A flat cover closes the right side of the cable box on a robot's turret and anchors the welding cable where it leaves. Seen from that side, x counts forward of the turret's turning axis and z up from the floor; the rim's face lies 173 mm to the right of that axis. The box's flat rim joins four arcs, centred at (-182, 220), (-14, 223), (-58, 240) and (-194, 268), with radii of 32, 34, 48 and 20 mm; the cover may overhang it by 2 mm. M5 threads, 7 mm deep, lie at (-203, 240), (-172, 197), (-68, 197.5), (2, 205), (-44, 276) and (-138, 280). The 13.5 mm cable needs an M25 gland at (-168, 262), whose stem is 10 mm long with a 5 mm nut. A plugged 14 mm port is wanted at (-56, 254). Spatter reaches the cover. 400 a year.

The rim is flat, so this is a flat plate with no bends, laser cut from mild steel. Steel stands up to spatter, and a powder coat protects it from rust.

The gland sets an upper limit on thickness: its 10 mm stem must take the wall and a 5 mm nut. At 3 mm, 2 mm of stem is left over, and the plate is stiff enough to hold the cable's tug between six screws.

The outline follows the rim's four corner radii and stands 0.5 mm outside it, which hides small differences in the casting. The screw holes are 5.5 mm for M5, the gland's hole is 25.4 mm and the spare port 14.4 mm. There are no spare screw holes: even a 3.4 mm one near the front would stand open over the box's cables, and spatter could fly in through it. The cut edges are rounded in the vibratory trough before coating.

CAD program (FreeCAD, mm):

```python
"""Box side plate."""

import math
import FreeCAD as App
import Part
from FreeCAD import Vector


CABLE_BOX_SIDE = 173
CABLE_BOX = [(-182, 220, 32), (-14, 223, 34), (-58, 240, 48), (-194, 268, 20)]
CLEARANCE = {3: 3.4, 4: 4.5, 5: 5.5, 6: 6.6, 8: 9, 10: 11, 12: 13.5, 14: 15.5}
BOX_BOLTS = [(-203, 240), (-172, 197), (-68, 197.5), (2, 205), (-44, 276), (-138, 280)]
PLATE_THICK = 3
GLAND_HOLE = 25.4
FITTING_HOLE = 14.4
GLAND, SPARE_PORT = (-168, 262), (-56, 254)


def polar(radius, angle, centre=(0, 0)):
    a = math.radians(angle)
    return Vector(centre[0] + radius * math.cos(a), -CABLE_BOX_SIDE, centre[1] + radius * math.sin(a))


def outline(rounds, inset=0):
    """The face round circles (x, z, radius), taken anticlockwise and joined by tangents."""
    rounds = [((x, z), r - inset) for x, z, r in rounds]
    pairs = list(zip(rounds, rounds[1:] + rounds[:1]))
    out = [math.degrees(math.atan2(b[1] - a[1], b[0] - a[0]) - math.acos((ra - rb) / math.dist(a, b))) for (a, ra), (b, rb) in pairs]
    edges = []
    for k, ((a, ra), (b, rb)) in enumerate(pairs):
        swept = (out[k] - out[k - 1]) % 360
        edges.append(Part.Arc(*(polar(ra, out[k - 1] + swept * t, a) for t in (0, 0.5, 1))).toShape())
        edges.append(Part.LineSegment(polar(ra, out[k], a), polar(rb, out[k], b)).toShape())
    return Part.Face(Part.Wire(edges))


def pierce(shape, spots, diameter):
    """Round holes through the plate."""
    for x, z in spots:
        shape = shape.cut(Part.makeCylinder(diameter / 2, PLATE_THICK + 2, Vector(x, -CABLE_BOX_SIDE + 1, z), Vector(0, -1, 0)))
    return shape


plate = outline(CABLE_BOX, -0.5).extrude(Vector(0, -PLATE_THICK, 0))
plate = pierce(plate, BOX_BOLTS, CLEARANCE[5])
plate = pierce(plate, [GLAND], GLAND_HOLE)
plate = pierce(plate, [SPARE_PORT], FITTING_HOLE)

result = plate
Part.show(result)
```
